The lower body of an outdoor inspection robot is an open tub. Its floor and two sides are one U of 2 mm 5052 aluminium sheet, 360 mm wide outside. This part closes the front end.

Datum: middle of the front bottom edge, outside.

- The front leans forward: its top edge is 260.5 mm higher and 76 mm further ahead.
- The side walls end 43.3 mm behind the front face, at every height. From there the floor's corners are cut off at 45° to its front edge.
- A bumper has four M4 threads against the outer face, at 112 mm each side and 32 and 165 mm up the slope. Its screws come from inside and are bedded in sealant.
- Two M12 cable glands pass at 24 mm each side, 118 mm up the slope.
- The top edge presses into a sponge seal under the deck, so it must be level and unbroken.
- Rain and splashing water stay out (IP54). Loads are small. The deck's screw rail is welded outside, below the top edge.
- 200 a year.

The wall has to bridge from the front face to side walls that stop 43.3 mm short, and stay tight. I make it as one sheet with three facets: a front about 273 mm wide and a 61 mm facet at each side, turned 45° in plan. Only the edges to floor and sides are then left to weld.

The material is the tub's own 2 mm 5052-H32, which bends well and welds to its like. Laser cutting and two bends suit 200 a year without a tool. Because the wall leans by 16°, each bend turns through about 44°, not 45°. The inner radius is 2 mm, one thickness.

All holes lie in the flat front facet, clear of the bends, so they are cut with the blank: four of 4.5 mm for the bumper's M4 screws and two of 12.2 mm for the glands. The top edge stays a plain cut edge in one plane, which sinks evenly into the sponge.

The model, in FreeCAD:

```python
"""Tub front. The origin lies on the ground under the robot's middle, z is up and the front faces -y.
The brief's datum is at (0, -322, 92), where the outer faces of front and floor would meet; the sheet itself begins 1.5 mm up the slope."""

import math
import FreeCAD as App
import Part
from FreeCAD import Vector

CLEAR = {3: 3.4, 4: 4.5, 5: 5.5, 6: 6.6, 8: 9.0}  # ISO 273 medium
SHEET = 2
TUB_HALF, TUB_FLOOR, TUB_TOP = 180, 92, 352.5
TUB_LOW, TUB_HIGH = 322, 398  # half lengths at the floor and at the top
TUB_LEAN = math.atan2(TUB_HIGH - TUB_LOW, TUB_TOP - TUB_FLOOR)
DECK_HALF = 200
DECK_CORNER = 55
CORNER_SHRINK = 2 - math.sqrt(2)  # a 45 degree corner shortens so much for each mm that its outline is set in
TUB_CORNER = DECK_CORNER - (DECK_HALF - TUB_HALF) * CORNER_SHRINK
GLAND_HOLE = 12.2
GLAND_X = 24


def grid(xs, ys):
    return [Vector(x, y, 0) for x in xs for y in ys]


def both(value):
    return (-value, value)


def drill(frame, places, d, depth):
    """Cylinders that pass through a sheet whose outer face is the frame's XY plane."""
    holes = []
    for place in places:
        hole = Part.makeCylinder(d / 2, depth + 2, place - Vector(0, 0, depth + 1))
        holes.append(hole.transformed(frame.toMatrix()))
    return holes


def fold(facets, bends, thickness, count, seam):
    """Sheet metal from the outer facets of a convex body, each anticlockwise as seen from outside. The pairs in bends are
    joined by a bend whose inner radius is one thickness; other facets that meet leave a seam. The first count facets are built."""
    radius = thickness
    sides = [list(zip(f, f[1:] + f[:1])) for f in facets]
    normals = [sum((a.cross(b) for a, b in side), Vector()).normalize() for side in sides]
    flats, hinges = [], {}
    for i, normal in enumerate(normals):
        backs = []
        for k, (a, b) in enumerate(sides[i]):
            j = next((j for j, side in enumerate(sides) for c, d in side if (c - b).Length + (d - a).Length < 1e-6), None)
            if j is None:
                backs.append(0)
                continue
            angle = normal.getAngle(normals[j])
            bent = (i, j) in bends or (j, i) in bends
            backs.append((radius + thickness if bent else thickness) * math.tan(angle / 2) + (0 if bent else seam))
            hinges[i, j] = (k, math.degrees(angle))
        inward = [normal.cross(b - a).normalize() for a, b in sides[i]]
        flat = []
        for k, corner in enumerate(facets[i]):
            c = inward[k - 1].dot(inward[k])
            shift = inward[k - 1] * (backs[k - 1] - c * backs[k]) + inward[k] * (backs[k] - c * backs[k - 1])
            flat.append(corner + shift * (1 / (1 - c * c)))
        flats.append(flat)

    solids = []
    for flat, normal in zip(flats[:count], normals):
        solids.append(Part.Face(Part.makePolygon(flat + flat[:1])).extrude(normal * -thickness))
    for i, j in bends:
        (k, angle), m = hinges[i, j], hinges[j, i][0]
        a, b, normal = flats[i][k], flats[i][(k + 1) % len(flats[i])], normals[i]
        way = (b - a).normalize()
        start = a + way * max(0, (flats[j][(m + 1) % len(flats[j])] - a).dot(way))
        end = a + way * min((b - a).Length, (flats[j][m] - a).dot(way))
        depth = normal * thickness
        section = Part.Face(Part.makePolygon([start, end, end - depth, start - depth, start]))
        solids.append(section.revolve(a - normal * (radius + thickness), way, angle))
    return solids[0].multiFuse(solids[1:]).removeSplitter()


# x runs across the wall, y up its slope and z out of its outer face
FRONT_WALL = App.Placement(Vector(0, -TUB_LOW, TUB_FLOOR), App.Rotation(Vector(1, 0, 0), 90 + math.degrees(TUB_LEAN)))
BUMPER_SCREWS = grid(both(112), (32, 165))
BUMPER_LEADS = grid(both(GLAND_X), [118])


def tub_facets():
    """The front wall and its two corners, then the floor and both sides."""
    def ring(half, z):
        x, y = TUB_HALF - TUB_CORNER, half - TUB_CORNER
        return [Vector(*p, z) for p in [(-TUB_HALF, -y), (-x, -half), (x, -half), (TUB_HALF, -y),
                                        (TUB_HALF, y), (x, half), (-x, half), (-TUB_HALF, y)]]
    low, high = ring(TUB_LOW, TUB_FLOOR), ring(TUB_HIGH, TUB_TOP)
    front, left, right, side_left, side_right = [[low[k - 1], low[k], high[k], high[k - 1]] for k in (2, 1, 3, 0, 4)]
    return [front, left, right, low[::-1], side_left, side_right]


wall = fold(tub_facets(), [(0, 1), (0, 2)], SHEET, count=3, seam=0.02)
holes = drill(FRONT_WALL, BUMPER_SCREWS, CLEAR[4], SHEET)
holes += drill(FRONT_WALL, BUMPER_LEADS, GLAND_HOLE, SHEET)

result = wall.cut(holes)
Part.show(result)
```
